Small front wheels carry the loaded end of a hand stacker over hard workshop floors. Design the running surface that goes on the steel hub.

- Hub: 60 mm in diameter and 32 mm wide, with a central rib 63 mm in diameter and 12 mm wide.
- The wheel's axis is 37.5 mm above the floor.
- The wheel turns in a steel box, 34.9 mm wide inside. The nearest end wall is 40.2 mm from the axis, and the box's top rim is 41.3 mm above it.
- Load: 1.6 kN in use, 2.1 kN in a static test, at walking pace.
- It must not creep sideways off the hub when the truck is turned on the spot.
- Oil and dust on the floor; no marks left behind.
- Quantity: 4,000 a year.

At 4,000 a year a small injection mould pays, so the tyre is TPU moulded directly round the hub. TPU stands oil and abrasion and is kinder to floors than bare steel. Moulding it in place needs no separate fitting, and the hub's rib becomes a key: the tyre closes round it on both sides and cannot slide off.

The outside diameter is 75 mm, fixed by the axle height. That leaves 7.5 mm of material over the hub and 6 mm over the rib. The width matches the hub at 32 mm, so about 1.5 mm stays free on each side in the box.

The tread falls 0.3 mm in radius from its middle to each edge. The mould parts on this crown, and the slope is the draft that lets both halves open. The outer edges are rounded to 3 mm.

The part in FreeCAD (millimetres):

```python
"""Tyre."""

import FreeCAD as App
import Part
from FreeCAD import Vector

WHEEL_D = 75
WHEEL_W = 32
HUB_D = 60
RIB_D = 63
RIB_W = 12

half, crown = WHEEL_W / 2, WHEEL_D / 2

lower = Part.makeCone(crown - 0.3, crown, half, Vector(0, 0, -half))
upper = Part.makeCone(crown, crown - 0.3, half)
tyre = lower.fuse(upper)

rims = [
    e for e in tyre.Edges
    if isinstance(e.Curve, Part.Circle) and abs(abs(e.Curve.Center.z) - half) < 1e-6
]
tyre = tyre.makeFillet(3, rims)

hub = Part.makeCylinder(HUB_D / 2, WHEEL_W + 2, Vector(0, 0, -half - 1))
rib = Part.makeCylinder(RIB_D / 2, RIB_W, Vector(0, 0, -RIB_W / 2))

result = tyre.cut(hub).cut(rib)
Part.show(result)
```
